A camera head bolts onto the flat metal top of a robot's pedestal, and its wires pass down through the middle. Rain must not creep in under the foot.

- The foot is 160 mm square, its corners cut by 8 mm and rounded.
- Its underside has a rebate all round the edge, 3.5 mm wide and 0.8 mm deep, open to the outside. Inside the rebate the foot seats metal on metal.
- Four M6 bolts on a 132 mm square pass through the metal seat, and have seals of their own.
- The seal carries no load from the head.
- Outdoors, with sun, frost and standing water; the head comes off only for repair.
- 150 a year.

The metal seat fixes the fitted height at 0.8 mm, so the free thickness decides how hard the rubber seals. A 1 mm sheet is squeezed by a fifth, and over-tightened bolts can't crush it further.

EPDM stands sunlight, frost and water. The ring is cut in one piece by laser from sheet, so it has no joint to leak and needs no die.

Its outside follows the foot's edge. Its inside stays 0.5 mm clear of the metal seat, which leaves a band 3 mm wide. Squeezed rubber keeps its volume and spreads, so it needs this gap and the open outer edge. Without the gap, a slightly misplaced ring could get under the seat and tilt the head. The bolts pass inside the band, so it has no holes.

The model, in CadQuery:

```python
"""Foot gasket."""

import cadquery as cq

GASKET_T = 1
GASKET_BAND = 3.5
FOOT = 160
FOOT_CUT = 8
CORNER_R = 6
PLAY = 0.5


def cut_square(side, cut):
    return (
        cq.Workplane("XY")
        .box(side, side, GASKET_T, centered=(True, True, False))
        .edges("|Z")
        .chamfer(cut)
        .edges("|Z")
        .fillet(CORNER_R)
    )


def rebate_gasket(plan, play=0):
    """The band left around what seats metal on metal inside the gasket."""
    return plan.faces("|Z").shell(-(GASKET_BAND - play))


foot = cut_square(FOOT, FOOT_CUT)

result = rebate_gasket(foot, PLAY)
```
